- Job: hold a round protective housing against a pedestal, centre it on the shaft's bearing carrier and keep wet air out.
- Datum: the pedestal's machined face, on the shaft's axis. The flat is 48.6 wide, between the rounded edges of a column 50 wide, and reaches 32 above the axis and 37 below.
- The bearing carrier's round flange, 45 across, stands 4 high on this face. Other flanges of the same diameter continue to at least 9 high.
- The pedestal has M4 threads at the corners of a rectangle 36 wide and 56 high.
- The housing stands on the outer side. It is a stainless tube 49 across with a 46 bore at one joint, 53 with a 50 bore at the other. One design must serve both.
- The housing comes off for service.
- Air at 37 °C, nearly saturated.
- Quantity: 40 a year.

The housing is stainless, so its flange is stainless 304 as well and the two can be welded. A 54 x 70 mm plate, laser-cut from 6 mm, takes either tube and covers the four threads.

Welding moves the plate, so the bore and holes are machined afterwards. The bore is 45.2 mm and slides over the 45 mm carrier, which centres the housing.

For the seal I cut a recess 47.4 mm across and 2 mm deep in the inner face. It leaves 1.2 mm beside the carrier for a 1.5 mm O-ring, a squeeze of 20%. A 0.3 mm lead-in keeps the ring from being cut as the housing goes on. The seal is radial, so it doesn't depend on how hard the screws are tightened. Their 4.5 mm holes stay 7 mm clear of the recess.

The part in CadQuery (millimetres):

```python
"""Can flange."""

import cadquery as cq

CLEAR = {2: 2.4, 2.5: 2.9, 3: 3.4, 4: 4.5, 5: 5.5}  # ISO 273 medium
RING_ROOM = 1.2
RING_GROOVE = 2
FLANGE_W, FLANGE_H, FLANGE_T, FLANGE_BOLTS = 54, 70, 6, (36, 56)
STACK_FLANGE_D = 45
FLANGE_BORE = STACK_FLANGE_D + 0.2
FLANGE_RECESS = STACK_FLANGE_D + 2 * RING_ROOM

flange = (
    cq.Workplane("XY")
    .box(FLANGE_W, FLANGE_H, FLANGE_T, centered=(True, True, False))
    .edges("|Z")
    .fillet(2)
    .faces("<Z")
    .workplane()
    .cboreHole(FLANGE_BORE, FLANGE_RECESS, RING_GROOVE)
    .faces("<Z")
    .edges("%CIRCLE")
    .edges(cq.selectors.RadiusNthSelector(-1))
    .chamfer(0.3)
    .faces(">Z")
    .workplane()
    .rarray(*FLANGE_BOLTS, 2, 2)
    .hole(CLEAR[4])
)

result = flange
```
